Where a drone's leg meets its landing skid, two aluminium tubes cross at a right angle: the skid, 22 mm, runs straight through, and the leg, 24 mm with a 1 mm wall, ends on it. The joint must hold both with 4 mm rivets. Measured from the crossing point of the axes, the skid has upright rivet holes 23 mm to either side, and the leg has a cross hole 28.6 mm up, at right angles to the skid; the leg's end stands at 13.6 mm. A hard landing brings 650 N down one leg. It lies in wet grass, mud and spray residue. With four on each drone, 40,000 are needed a year.

Welding thin tube would soften it, so I join the tubes with a moulded sleeve. PA6-GF30 doesn't corrode and carries the rivets.

The run is 62 mm long, which puts each skid rivet's axis 8 mm from the end and leaves about 6 mm of plastic beyond its hole. The branch holds the leg over 26 mm, with its rivet just past half depth. Both sleeves have walls of about 2.5 mm, even enough to mould without sinks.

The bores start 0.1 mm over the tubes and open outward at 0.6°, so three slides can leave the mould while the tubes still fit closely at the inner end. Between the bores a 21 mm opening avoids a thick lump of plastic. It leaves a ledge 1.5 mm wide, enough for the leg's whole 1 mm wall to stand on, so the landing load goes into the skid through the ledge and not through the rivet. The rivet holes are drilled in a jig.

CAD program (FreeCAD, mm):

```python
"""Skid tee."""

import math
import FreeCAD as App
import Part
from FreeCAD import Vector

DRAFT = 1
LEAST_DRAFT = 0.6
GLUE_GAP = 0.2
SKID_D = 22
LEG_D = 24
TEE_WALL = 2.5
TEE_DEPTH = 26
SKID_RIVET = 23
RIVET_HOLE = 4.1
X, Y, Z = Vector(1, 0, 0), Vector(0, 1, 0), Vector(0, 0, 1)
SIDES = (1, -1)


def tan(degrees):
    return math.tan(math.radians(degrees))


def rod(start, along, d, length, draft=0):
    """A round boss or hole from its start; a positive draft narrows it."""
    if draft:
        return Part.makeCone(d / 2, d / 2 - length * tan(draft), length, start, along)
    return Part.makeCylinder(d / 2, length, start, along)


def post(z0, z1, d, draft=0):
    return rod(Z * z0, Z if z1 > z0 else -Z, d, abs(z1 - z0), draft)


def turned(profile):
    """Revolves (radius, z) about Z."""
    points = [Vector(r, 0, z) for r, z in profile]
    return Part.Face(Part.makePolygon(points + points[:1])).revolve(Vector(0, 0, 0), Z, 360)


def across(x, d, along=-Z, hole=RIVET_HOLE):
    """A hole through both walls of a tube that lies along X."""
    return rod(X * x - along * (d / 2 + 0.5), along, hole, d + 4)


def tee_floor(run):
    return (run + GLUE_GAP) / 2 + TEE_WALL


def tee_rivet(run):
    return tee_floor(run) + TEE_DEPTH / 2 + 2


def tee_outside(d):
    return d + GLUE_GAP + 2 * TEE_WALL


SKID_TEE = (SKID_D, LEG_D, SKID_RIVET + 8, [across(s * SKID_RIVET, tee_outside(SKID_D)) for s in SIDES])


def tee_bores(run, branch, rivets):
    start = Vector(0, tee_outside(branch) / 2 + 0.5, tee_rivet(run))
    return [*rivets, rod(start, -Y, RIVET_HOLE, tee_outside(branch) + 4)]


def tee_moulding(run, branch, half):
    foot, floor = min(tee_outside(branch), tee_outside(run) - 1) / 2, tee_floor(run)
    tee = rod(Vector(-half, 0, 0), X, tee_outside(run), 2 * half)
    tee = tee.fuse(turned([
        (0, 0),
        (foot - 0.5, 0),
        (tee_outside(branch) / 2, floor + 1),
        (tee_outside(branch) / 2, floor + TEE_DEPTH),
        (0, floor + TEE_DEPTH),
    ])).removeSplitter()
    for side in SIDES:
        tee = tee.cut(rod(Vector(0, 0, 0), X * side, run + 0.1, half, -LEAST_DRAFT))
    tee = tee.cut(post(floor, floor + TEE_DEPTH, branch + 0.1, -LEAST_DRAFT))
    return tee.cut(post(floor, 0, branch - 3, DRAFT))


def riveted_tee(run, branch, half, rivets):
    tee = tee_moulding(run, branch, half)
    for bore in tee_bores(run, branch, rivets):
        tee = tee.cut(bore)
    return tee.removeSplitter()


result = riveted_tee(*SKID_TEE)
Part.show(result)
```
